An operator sets a swivelling plate by eye and needs something to read its angle from. The range is 15° each way, to the nearest degree.

All positions are from the swivel's axis. The scale lies on a fixed, flat steel plate that may be tapped 6 mm deep. A round wear plate beneath the swivel ends at 222 mm radius. The pointer's tip reaches 236 mm and travels 3.5 mm above the fixed plate. One obstacle: a 20 mm washer centred at 232.4 mm radius, 20.4° from the zero mark on one side. There are no forces, but there is grit, and gloves will wipe over it for years. Make 120 a year.

Printed marks would not last under grit and gloves, so the marks are engraved 0.3 mm deep in 304 stainless. The strip is laser-cut from 1.5 mm sheet, which leaves 2 mm under the pointer.

It is an arc from 223 to 242 mm radius, clear of the wear plate by 1 mm. At the pointer's tip one degree is 4.1 mm, easy to read without a vernier. Marks are 7 mm long, and 12 mm at every fifth degree. They start at 241 mm and run inward, so the tip overlaps even the short ones.

Two M3 screws sit at 16.4°, outside the last marks. The strip ends at 17.8° each side, which leaves about 4 mm of metal beyond the holes and clears the washer by 0.6 mm.

The part in CadQuery (millimetres):

```python
"""Swivel scale."""

from math import cos, radians, sin
import cadquery as cq

CLEAR = {3: 3.4, 4: 4.5, 5: 5.5, 6: 6.6, 8: 9, 10: 11, 12: 13.5, 14: 15.5, 16: 18}
TICK_W, TICK_DEPTH = 0.2, 0.3
SWING = 15
SCALE_HALF = 17.8
SCALE_R0 = 223
SCALE_R1 = 242
SCALE_T = 1.5
SCALE_HOLE_AT = 16.4
SCALE_HOLE_R = 234


def polar(r, angle):
    return r * cos(radians(angle)), r * sin(radians(angle))


SCALE_TICKS = [(angle, 12 if angle % 5 == 0 else 7) for angle in range(-SWING, SWING + 1)]
SCALE_TICK_R = SCALE_R1 - 1

strip = (
    cq.Workplane("XY")
    .moveTo(*polar(SCALE_R0, -SCALE_HALF))
    .lineTo(*polar(SCALE_R1, -SCALE_HALF))
    .threePointArc((SCALE_R1, 0), polar(SCALE_R1, SCALE_HALF))
    .lineTo(*polar(SCALE_R0, SCALE_HALF))
    .threePointArc((SCALE_R0, 0), polar(SCALE_R0, -SCALE_HALF))
    .close()
    .extrude(SCALE_T)
)
holes = (
    cq.Workplane("XY")
    .pushPoints([polar(SCALE_HOLE_R, -SCALE_HOLE_AT), polar(SCALE_HOLE_R, SCALE_HOLE_AT)])
    .circle(CLEAR[3] / 2)
    .extrude(SCALE_T)
)

ticks = cq.Sketch()
for angle, length in SCALE_TICKS:
    ticks = ticks.push([polar(SCALE_TICK_R - length / 2, angle)]).rect(length, TICK_W, angle).reset()
grooves = cq.Workplane("XY", origin=(0, 0, SCALE_T)).placeSketch(ticks).extrude(-TICK_DEPTH)

result = strip.cut(holes).cut(grooves)
```
